- Closes one end of a slide's beam and holds the buffer that stops its carriage.
- Datum: middle of the plate's lower edge, seen from the inside; x to the right, z up.
- The beam is a steel tube, 200 × 200 mm, flush with that lower edge.
- The buffer is 40 wide and 26 high, centred at x = 28, z = 260. Its 4 mm steel base takes two M6 × 12 screws at x = 18 and 38, z = 235.
- The carriage presses the buffer with up to 20 kN.
- Indoor use in a painted, welded beam that is stress relieved.
- 150 a year.

The buffer sits 60 mm above the tube, so the plate works as a cantilever from the tube's top edge. At 15 mm thick and 200 mm wide, it sees 20,000 × 60 / (200 × 15² / 6) = 160 MPa, averaged over the width. S235 yields at 235 MPa. A 12 mm plate would see 250 MPa and bend for good.

I make it as wide as the tube and 278 mm high, which backs the whole buffer with 5 mm to spare. The flat outline is laser cut with 2 mm corner radii and welded to the tube.

The two M6 threads are 10 mm deep in 12 mm holes. The screws reach 8 mm past the buffer's base, so they don't bottom, and the outer face stays closed.

The model, in build123d:

```python
"""Near end plate. Lies inner face up, on z = 0: the brief's z runs along y here."""

from build123d import *

PITCH = {3: 0.5, 5: 0.8, 6: 1, 8: 1.25, 10: 1.5, 12: 1.75}
BEAM = 200
END_H, END_T, END_R = 278, 15, 2
BUFFER_X = -28
BUFFER_Z = 260
BUFFER_HOLES = 20
BUFFER_DROP = 25
BUFFER_TAP = 10
BUFFER_DRILL = 12


def row(pitch, count):
    """Evenly spaced places about zero."""
    return [(k - (count - 1) / 2) * pitch for k in range(count)]


BUFFER_XS = [BUFFER_X + x for x in row(BUFFER_HOLES, 2)]
hand = -1

with BuildPart() as plate:
    with BuildSketch():
        RectangleRounded(BEAM, END_H, END_R, align=(Align.CENTER, Align.MIN))
    extrude(amount=-END_T)
    with Locations(*[(hand * x, BUFFER_Z - BUFFER_DROP) for x in BUFFER_XS]):
        Hole(6 / 2, BUFFER_TAP)
        Hole((6 - PITCH[6]) / 2, BUFFER_DRILL)

result = plate.part
```
